Body of a steering tie rod end: it holds a ball joint and screws onto the tie rod. 60,000 a year. Heights run from the ball centre, plus towards the stud.
- Ball 27 mm, held captive by metal if its plastic seat is lost. Stud neck 15 mm; tilt stops at 25 degrees.
- Seat: 30.92 mm outside at 0, to be curled to 26.7 mm at +6.5. Flange 33.58 mm, -11.5 to -13.
- Cap: 36.3 mm disc, -13 to -15.5, shut in for life.
- Boot collar: 34 mm bore, +5 to +9.5. Keep the arm outside a 49 mm circle above +5.
- Rod: M16 x 1.5, at least 28 mm of thread. End-face centre 89.5 mm out, at -9; axis rises 10 degrees towards the ball.
- Flats for a 24 mm spanner, 15 mm long.
- 3 kN sideways, 1 kN along the stud, 1.5 against yield. Road salt.

The cap has to be shut in for life, and the cheapest way is to roll a rim over it. That calls for ductile steel, so this is a C45 drop forging, normalised, then machined and zinc flake coated. The rim is 1.2 mm thick and laps 1.5 mm inwards. The program shows it rolled; it is machined upright, about 2.3 mm high, so that the seat and the cap can go in.

The ball enters from the back and cannot pass the 25 mm window. The window's outer edge lies 9.06 mm up, where a 15 mm neck touches it at 25 degrees. The floor curves in from the 31 mm bore and curls the seat's skirt. Behind the equator the bore widens by 2.5 degrees a side, which leads the seat in.

The boot groove is 35 mm across, so the collar is stretched by 1 mm. The wall behind it is 2.9 mm at its thinnest.

The shank is 23.5 mm round, with pads 23.8 mm across. As forged they can come out about 0.5 mm over, too thick for the spanner, so they are coined to 23.8 mm, +0/-0.3, before machining. It flattens and drops near the socket to pass under the boot. The drilled hole runs 7 mm past the thread to give the tap room.

CAD program (build123d, mm):

```python
"""Housing."""

from math import cos, radians, sin, tan
from build123d import *

PITCH, EDGE = 1.5, 0.5
NECK_D = 15
TILT = 25  # the neck meets the window
SOCKET_D, SEAM_Z, BACK, SHOULDER, BLEND_R = 43, -4, -15.5, 5, 3
DRAFT = 3.5
SEAM_W, SEAM_H = 3, 0.2  # what trimming leaves of the flash
SHANK_D, LENGTH, SHANK_ANGLE, SHANK_SET = 23.5, 89.5, 10, -9
SHANK = Plane((0, -LENGTH, SHANK_SET), x_dir=(-1, 0, 0), z_dir=(0, cos(radians(SHANK_ANGLE)), sin(radians(SHANK_ANGLE))))
KNEE = 45
SWAN_NECK = [  # along the shank, width, lean to one side (a left-hand part), front, widest line, back, flatness of the front
    (52, 23.7, 0.1, 11.3, -0.2, -11.8, 2.1),
    (59, 25, 0.7, 8.5, -1.2, -11.9, 2.6),
    (66, 28, 2, 3.5, -3.5, -12.4, 3),
    (73, 31, 2.5, -0.5, -6.5, -13.5, 3),
    (80, 32, 2.5, -3, -9.5, -15, 3)]
PAD_AF, PAD_AT, PAD_L, PAD_W, PAD_R, PAD_DRAFT = 23.8, 18, 19, 14.5, 1.5, 15  # as coined, for a 24 mm spanner
ROD_THREAD, ROD_SINK = 16, 19  # M16 x 1.5, takes the inner tie rod
ROD_DEPTH, ROD_DRILLED, DRILL_POINT = 35, 42, 140
FRONT, GROOVE_D, GROOVE_W, LIP_D, LIP_LEAD, LIP_BREAK = 11, 35, 4.5, 37, 0.7, 0.3
CLEAR_D = 49  # the groove's cutter skims the neck
BORE_D, BORE_TAPER, FLOOR_Z, WINDOW_D = 31, 2.5, 7.5, 25  # the bore widens to the back: it leads the seat in and leaves its wall free to stretch over the ball
STEP_D, STEP_H = 33.5, 1.5  # takes the seat's flange
RIM_T, RIM_LAP = 1.2, 1.5  # the rolled rim lies over the whole of the cap's shoulder
STOCK = 1.5  # on the forging's front face; the shank's end has four times as much
RIM_D = STEP_D + 2 * RIM_LAP
FLOOR_R = (FLOOR_Z**2 + (BORE_D - WINDOW_D) ** 2 / 4) / (BORE_D - WINDOW_D)
STOP_Z = (WINDOW_D * cos(radians(TILT)) - NECK_D) / 2 / sin(radians(TILT))
MOUTH_D = WINDOW_D + 2 * (FRONT - STOP_Z)
CAP_T = 2.5
CAP_Z = BACK + CAP_T
STEP_Z = CAP_Z + STEP_H
BORE_BACK_D = BORE_D - 2 * STEP_Z * tan(radians(BORE_TAPER))


def outline(*corners):
    """Adds a half section to the sketch: corners (r, z), or (r, z, radius) where they are rounded."""
    section = Face(Wire.make_polygon([c[:2] for c in corners]))
    for r, z, *radius in corners:
        if radius:
            section = section.fillet_2d(radius[0], [section.vertices().sort_by_distance((r, z))[0]])
    add(section)


def socket_r(z):
    return SOCKET_D / 2 - abs(z - SEAM_Z) * tan(radians(DRAFT))


def seam(r):
    """Corners (r, height) of the trimmed flash on a body of that radius."""
    top = r + SEAM_H / 2
    return [(top - 1, -SEAM_W), (top - SEAM_H / 2, -SEAM_W / 2), (top, 0), (top - SEAM_H / 2, SEAM_W / 2), (top - 1, SEAM_W)]


def neck_section(width, lean, front, widest, back, flatness):
    """Round behind its widest line, flattened in front of it to clear the boot."""
    points = []
    for angle in map(radians, range(0, 360, 15)):
        high, n = (front - widest, flatness) if sin(angle) > 0 else (widest - back, 2)
        reach = (abs(cos(angle)) ** n + abs(sin(angle)) ** n) ** (-1 / n)
        points.append(Vector(width / 2 * reach * cos(angle) - lean, widest + high * reach * sin(angle)))
    return Face(Wire(Edge.make_spline(points, periodic=True, parameters=list(range(len(points) + 1)))))


def shank():
    """The straight end of the housing with its two spanner pads."""
    with BuildPart() as pad:
        with BuildSketch(Plane.XZ.offset(PAD_AF / 2)), Locations((0, PAD_AT)):
            RectangleRounded(PAD_W, PAD_L, 2 * PAD_R)
        extrude(amount=-PAD_AF / 4, taper=-PAD_DRAFT)
        fillet(pad.faces().sort_by(Axis.Y)[0].edges(), PAD_R)
    with BuildPart() as bar:
        with BuildSketch(Plane.XY.offset(KNEE)):
            Circle(SHANK_D / 2)
        extrude(amount=-KNEE - 4 * STOCK)
        with PolarLocations(0, 2):
            add(pad.part)
        fillet(bar.edges(Select.NEW), PAD_R)
    return SHANK * bar.part


def forging():
    """The housing before it is machined."""
    back, front = BACK - RIM_T - RIM_LAP - 1, FRONT + STOCK
    with BuildPart() as forged:
        with BuildSketch(Plane.XZ):  # the socket is a barrel, drafted both ways from the seam
            with BuildLine():
                Polyline((socket_r(front), front), (0, front), (0, back), (socket_r(back), back))
                Bezier((socket_r(back), back), (SOCKET_D / 2, SEAM_Z), (socket_r(front), front), weights=[1, 12, 1])
            make_face()
        revolve(axis=Axis.Z)
        with BuildSketch(SHANK.offset(KNEE)):
            Circle(SHANK_D / 2)
        for along, *sizes in SWAN_NECK:
            with BuildSketch(SHANK.offset(along)):
                add(neck_section(*sizes))
        loft()
        fillet(forged.edges().filter_by(GeomType.BSPLINE).filter_by(lambda e: e.bounding_box().min.Y > -SOCKET_D / 2 - 1), BLEND_R)
        add(shank())
        with BuildSketch(Plane.XZ), Locations((0, SEAM_Z)):  # the seam, round the socket
            outline((0, -SEAM_W), *seam(SOCKET_D / 2), (0, SEAM_W))
        revolve(axis=Axis.Z)
        straight = [(along, SHANK_D, 0, 0) for along in (-4 * STOCK, KNEE)]
        for rows in straight, [straight[1], *((*row[:3], row[4]) for row in SWAN_NECK)]:  # and along both sides of the shank
            for along, width, lean, widest in rows:
                with BuildSketch(SHANK.offset(along)), Locations((-lean, widest)):
                    outline(*seam(width / 2), *((-r, -h) for r, h in seam(width / 2)))
            loft()
    return forged.part


rolled = True

far, core, lip = 4 * STOCK + 1, (ROD_THREAD - PITCH) / 2, SHOULDER + GROOVE_W
with BuildPart() as housing:
    add(forging())
    with BuildSketch(Plane.XZ):  # back face; front face, lip and groove for the boot
        outline((0, BACK), (socket_r(BACK) - EDGE, BACK), (socket_r(BACK) + EDGE, BACK + 2 * EDGE), (socket_r(BACK) + EDGE, BACK - far), (0, BACK - far))
        outline((0, FRONT), (LIP_D / 2 - LIP_LEAD, FRONT), (LIP_D / 2, FRONT - LIP_LEAD), (LIP_D / 2, lip + LIP_BREAK), (LIP_D / 2 - LIP_BREAK, lip),
                (GROOVE_D / 2, lip), (GROOVE_D / 2, SHOULDER), (CLEAR_D / 2, SHOULDER), (CLEAR_D / 2, FRONT + far), (0, FRONT + far))
    revolve(axis=Axis.Z, mode=Mode.SUBTRACT)
    with BuildSketch(Plane.XZ):  # cap shoulder, flange step, bore, floor and flared window
        with BuildLine():
            Polyline((WINDOW_D / 2, FLOOR_Z), (WINDOW_D / 2, STOP_Z), (MOUTH_D / 2, FRONT), (0, FRONT), (0, BACK), (RIM_D / 2, BACK),
                     (RIM_D / 2, CAP_Z), (STEP_D / 2, CAP_Z), (STEP_D / 2, STEP_Z), (BORE_BACK_D / 2, STEP_Z), (BORE_D / 2, 0))
            RadiusArc((BORE_D / 2, 0), (WINDOW_D / 2, FLOOR_Z), -FLOOR_R)
        make_face()
    revolve(axis=Axis.Z, mode=Mode.SUBTRACT)
    with BuildSketch(Plane(SHANK.origin, SHANK.x_dir, -SHANK.y_dir)):  # end face, chamfers and rod thread
        outline((0, -far), (SHANK_D / 2 + EDGE, -far), (SHANK_D / 2 + EDGE, 2 * EDGE), (SHANK_D / 2 - EDGE, 0), (ROD_SINK / 2, 0),
                (ROD_THREAD / 2, (ROD_SINK - ROD_THREAD) / 2), (ROD_THREAD / 2, ROD_DEPTH), (core, ROD_DEPTH), (core, ROD_DRILLED),
                (0, ROD_DRILLED + core / tan(radians(DRILL_POINT / 2))))
    revolve(axis=Axis(SHANK.origin, SHANK.z_dir), mode=Mode.SUBTRACT)
    if rolled:
        with BuildSketch(Plane.XZ):  # the rim, rolled over the cap
            outline((RIM_D / 2 - RIM_LAP, BACK), (RIM_D / 2 + RIM_T, BACK), (RIM_D / 2 + RIM_T, BACK - RIM_T, RIM_T - 0.1), (RIM_D / 2 - RIM_LAP, BACK - RIM_T, EDGE))
        revolve(axis=Axis.Z)

result = housing.part
```
